A cast-iron pan support on a gas hob needs something soft between it and the stainless top, to prevent scratches, rattle and sliding.

- Datum: the underside of the iron frame, z = 0. A hole there is 5 mm in diameter and 4 mm deep.
- The steel deck lies at z = -2. In it is a recess whose flat floor, 6.5 mm across, lies at z = -4; its sides flare at about 45°.
- The part must stay in the frame when the support is lifted and washed, and find the recess when it is put back.
- Load: up to 90 N down, if the support rocks under a full pan.
- Temperature up to 200 °C; grease and detergent.
- 240,000 a year.

Heat up to 200 °C rules out most rubbers, so the foot is silicone, compression moulded and parted at its shoulder.

It stands 4 mm high between frame and recess floor. The bottom face is 6.4 mm across, which just fits the flat; 90 N on its 32 mm² is 2.8 MPa. From there the side widens at 45° to 10.4 mm, so the foot guides itself into the recess and keeps clear of the recess's sides. The shoulder, 10.6 mm across, spreads the load under the frame.

A peg of 5.2 mm goes into the 5 mm hole. Its barb, 5.8 mm across, grips the wall, and the tip tapers to 4.4 mm so that it starts by hand. The peg is 3.5 mm long and does not touch the bottom of the hole.

The part in CadQuery (millimetres):

```python
"""Foot."""

import cadquery as cq

FOOT_H, FOOT_PEG, FOOT_DEEP, DIMPLE_R, DIMPLE_H = 4, 5, 4, 4.5, 2  # each foot stands in a dimple of the deck


def turned(*profile):
    """A round part from its half section."""
    return cq.Workplane("XZ").polyline(profile).close().revolve(360, (0, 0, 0), (0, 1, 0))


r = FOOT_PEG / 2

result = turned((0, -FOOT_H), (DIMPLE_R - 1.3, -FOOT_H), (DIMPLE_R + 0.7, DIMPLE_H - FOOT_H), (DIMPLE_R + 0.8, 0),
                (r + 0.1, 0), (r + 0.1, 1.2), (r + 0.4, 1.2), (r + 0.4, 1.7), (r - 0.3, FOOT_DEEP - 0.5), (0, FOOT_DEEP - 0.5))
```
